- One on each side of a walking toy: it ties the upper end of a leg to a fixed pin on the body.
- Body pin: 4 mm. It must be free to slide between 22 and 27 mm from the leg's pivot, and to turn.
- On the body pin the link has 5.4 mm of room, between a boss (height 0) and a retaining cap.
- Leg's pivot: the leg has a 4.2 mm bore, from height 2.7 to 7.4, and turns through some 20 degrees. The link carries it on a 4 mm pin.
- A cap closes that pin at height 7.55. Its stem is 1.9 mm thick and 3 mm long, pushed in with up to 40 N.
- Pull or push along the link: 2.4 N, with a toe caught and the motor stalled.
- The same piece must serve left and right; 200,000 a year.

With only 2.4 N to carry, stiffness in the hand and running fit decide the shape. The link is a flat ABS bar, 8 mm wide and 2 mm thick, with round ends.

The slot is 4.2 mm wide, with end centres at 22 and 27 mm. On a 2 mm bar alone the link would wobble on its pin, so a rim round the slot makes it 5.1 mm high. That fills the room between boss and cap but for 0.15 mm at each side.

At the other end a hollow 4 mm pin is moulded on, which saves a loose piece. A low collar at its foot keeps the leg off the bar. The pin's socket lets the cap's stem slip in and holds it on three small ribs, 0.1 mm tight, so that a thumb can seat it.

Pin, rim and slot all stand on one side and draw one way, so the mould needs no slides. Turned over, the same link fits the other side.

CAD program (FreeCAD, mm):

```python
"""Link. Origin under its own pin; the slot for the body pin lies toward +x.

z = 0 is the link's underside, 0.15 mm above the boss from which the brief counts heights.
BOSS_END, LINK_X, LEG_X, CAP_X and HIP_CAP_X are heights from the middle of the robot.
"""

import math
import FreeCAD as App
import Part
from FreeCAD import Vector

DRAFT = 1
RIB_DRAFT = 0.5
EDGE = 0.4  # radius on edges that a child handles
LEAD_IN = 0.3
PRESS, SLIP, CRUSH_D, CRUSH_RIBS = 0.1, 0.06, 0.3, 3  # push fits slip in their sockets and are tight on short ribs, so that a thumb seats them
PLAY = 0.2  # of moulded pivots, on the diameter
END_PLAY = 0.15
BOSS_END = 16.2
PIN_D, PIN_BORE_DEEP, STEM_D, STEM_L = 4, 5, 1.9, 3
CAP_GRIP = 1.4
BAR_WIDE, BAR_THICK, EYE_D = 8, 2, 6.4
LINK_X, LEG_X, CAP_X = BOSS_END + END_PLAY, 17, 21.6
LINK_HIGH = CAP_X - END_PLAY - LINK_X
HIP_HIGH = 6.6
LINK_SHORT, LINK_LONG = 22, 27  # from the link's pin to the centres of its slot
JOGGLE = 1.9
HIP_CAP_X = LEG_X + HIP_HIGH + END_PLAY

UP = Vector(0, 0, 1)


def polar(radius, angle, z=0):
    return Vector(radius * math.cos(math.radians(angle)), radius * math.sin(math.radians(angle)), z)


def narrowed(d, length, draft):
    return d - 2 * abs(length) * math.tan(math.radians(draft))


def turned(at, d0, z0, d1, z1):
    """A round solid about an upright axis, of diameter d0 at z0 and d1 at z1 above it."""
    base = Vector(at.x, at.y, z0)
    if abs(d0 - d1) < 1e-7:
        return Part.makeCylinder(d0 / 2, z1 - z0, base)
    return Part.makeCone(d0 / 2, d1 / 2, z1 - z0, base)


def pin(at, d, z0, z1, draft=0, lead=LEAD_IN):
    """A pin with a lead-in at its end z1; one that grips has no draft."""
    tip = narrowed(d, z1 - z0, draft)
    shaft = turned(at, d, z0, tip, z1 - lead)
    return shaft.fuse(turned(at, tip, z1 - lead, tip - 2 * lead, z1))


def hexagon(across_flats, z):
    corner = across_flats / 2 / math.cos(math.radians(30))
    return Part.Face(Part.makePolygon([polar(corner, 60 * k, z) for k in range(7)]))


def bar(length, wide, thick):
    """A flat bar with round ends, centred on x = 0 and x = length."""
    r = wide / 2
    outline = Part.Wire([
        Part.LineSegment(Vector(0, -r, 0), Vector(length, -r, 0)).toShape(),
        Part.Arc(Vector(length, -r, 0), Vector(length + r, 0, 0), Vector(length, r, 0)).toShape(),
        Part.LineSegment(Vector(length, r, 0), Vector(0, r, 0)).toShape(),
        Part.Arc(Vector(0, r, 0), Vector(-r, 0, 0), Vector(0, -r, 0)).toShape(),
    ])
    return Part.Face(outline).extrude(Vector(0, 0, thick))


def drafted_slot(x0, x1, wide, z0, z1, draft):
    """A slot shape with end centres at x0 and x1; it narrows toward z1 by the draft."""
    r0, r1 = wide / 2, narrowed(wide, z1 - z0, draft) / 2
    section = Part.makePolygon([
        Vector(x0, -r0, z0), Vector(x0, r0, z0), Vector(x0, r1, z1), Vector(x0, -r1, z1), Vector(x0, -r0, z0),
    ])
    straight = Part.Face(section).extrude(Vector(x1 - x0, 0, 0))
    ends = []
    for x, turn in ((x0, 90), (x1, -90)):
        end = Part.makeCone(r0, r1, z1 - z0, Vector(x, 0, z0), UP, 180)
        end.rotate(Vector(x, 0, z0), UP, turn)
        ends.append(end)
    return straight.multiFuse(ends).removeSplitter()


def level(part, z):
    """The edges that lie flat at height z."""
    return [e for e in part.Edges if abs(e.CenterOfMass.z - z) < 1e-4]


def push_socket(body, size, mouth, floor, ribs_end, lead=LEAD_IN):
    """A hexagon socket that slips over a shaft of that size. Fine ribs on alternate flats run from its floor to ribs_end; they grip the shaft and give way to it."""
    body = body.cut(hexagon(size + SLIP, floor).extrude(Vector(0, 0, mouth - floor)))
    body = body.cut(turned(Vector(), size, mouth - lead, size + 2 * lead, mouth))
    ribs = [polar((size - PRESS + CRUSH_D) / 2, 30 + 360 * k / CRUSH_RIBS) for k in range(CRUSH_RIBS)]
    return body.multiFuse([pin(at, CRUSH_D, floor, ribs_end, lead=CRUSH_D / 3) for at in ribs])


def hollow_pin(body, z0, z1):
    """A linkage pin, whose socket takes the round stem of a cap."""
    body = body.fuse(pin(Vector(), PIN_D, z0, z1, RIB_DRAFT, LEAD_IN / 2)).removeSplitter()
    body = push_socket(body, STEM_D, z1, z1 - (STEM_L + PLAY), z1 - (STEM_L - LEAD_IN - CAP_GRIP - CRUSH_D / 3), LEAD_IN / 2)
    bore = STEM_D - PLAY
    return body.cut(turned(Vector(), narrowed(bore, PIN_BORE_DEEP, DRAFT), z1 - PIN_BORE_DEEP, bore, z1))


link = bar(LINK_LONG, BAR_WIDE, BAR_THICK)
link = link.makeFillet(EDGE, level(link, 0) + level(link, BAR_THICK))
link = link.fuse(drafted_slot(LINK_SHORT, LINK_LONG, EYE_D + PLAY, BAR_THICK, LINK_HIGH, DRAFT)).removeSplitter()
link = link.cut(drafted_slot(LINK_SHORT, LINK_LONG, PIN_D + PLAY, 0, LINK_HIGH, -RIB_DRAFT))
link = link.fuse(turned(Vector(), EYE_D, BAR_THICK, EYE_D, LEG_X + JOGGLE - END_PLAY - LINK_X)).removeSplitter()
link = hollow_pin(link, BAR_THICK, HIP_CAP_X - LINK_X)

result = link.removeSplitter()
Part.show(result)
```
